Each of two range sensors in a robot's brow needs a frame that fills its opening and aims it. From the opening's centre on the outer face, the opening is 44 × 36 mm with 8 mm corners, cut straight to the rear through a 3 mm wall. The wall is bowed at 700 mm radius, and the centre lies 145 mm to one side of the crown. The sensor must look square to the bow at that point. Its snout is 20 × 20 mm and 5.7 mm long, on a 28 × 26 mm body that is glued on from behind. Splashes and fingertips are the only loads. One shape should do for both sides, 400 a year.

At 145 mm out on a 700 mm bow, square to the face means turned 12 degrees outward. The frame takes up that angle: its plug runs straight back with the opening, while its rear face and the sensor's hole are turned by 12 degrees. Printed PA12, painted, makes this skewed shape without a tool.

The plug is 43.6 × 35.6 mm, 0.2 mm clear all round, and stands 0.5 mm proud. A flange of 52 × 40 mm behind the wall carries the glue. The rear face lies 6.5 mm deep, so the 5.7 mm snout ends 0.8 mm below the surface, out of reach of scrapes. Its hole is 20.4 mm square.

Top and bottom are alike, so the piece turned over fits the other side.

The model, in FreeCAD:

```python
"""Range window. Fills the brow's small opening and frames the range sensor.
It is drawn where it stands in the robot: -y is forward, z is up, and the opening's centre on the outer face lies at (145, -303.8, 750)."""

import FreeCAD as App
import Part
from FreeCAD import Vector
from math import atan2, degrees, sqrt

WALL = 3  # formed ABS
GLAZED = WALL + 0.35
BOW_R = 700
BAR_Y = -319
WINDOW_Z = 750
RANGE_WINDOW = (44, 36)
RANGE_X = 145
FACE = App.Placement(Vector(0, 0, 0), App.Rotation(Vector(1, 0, 0), 90))  # x and z as seen from the front; its normal is -y


def rounded_prism(w, h, r, plane, start, end, at=(0, 0)):
    """A rounded rectangle, drawn on plane and extruded along its normal from start to end."""
    box = Part.makeBox(w, h, end - start, Vector(at[0] - w / 2, at[1] - h / 2, start))
    corners = [e for e in box.Edges if abs(e.CenterOfMass.z - (start + end) / 2) < 0.001]
    return box.makeFillet(r, corners).transformed(plane.toMatrix())


def bar_bow(depth):
    return Part.makeCylinder(BOW_R - depth, 100, Vector(0, BAR_Y + BOW_R, 700))


RANGE_TURN = degrees(atan2(RANGE_X, sqrt(BOW_R ** 2 - RANGE_X ** 2)))
RANGE = App.Placement(
    Vector(RANGE_X, BAR_Y + BOW_R - sqrt(BOW_R ** 2 - RANGE_X ** 2), WINDOW_Z),
    App.Rotation(Vector(0, 0, 1), RANGE_TURN) * App.Rotation(Vector(1, 0, 0), 90),
)

w, h = RANGE_WINDOW
flange = rounded_prism(w + 8, h + 4, 10, RANGE, -6.5, 0).common(bar_bow(GLAZED))

plug = rounded_prism(w - 0.4, h - 0.4, 7.8, FACE, 280, 330, (RANGE_X, WINDOW_Z))
front = Part.makeBox(100, 100, 50, Vector(-50, -50, -6.5)).transformed(RANGE.toMatrix())
plug = plug.common(front).common(bar_bow(-0.5))

part = flange.fuse(plug).removeSplitter()
part = part.cut(rounded_prism(20.4, 20.4, 2.2, RANGE, -8, 2))

result = part.removeSplitter()
Part.show(result)
```
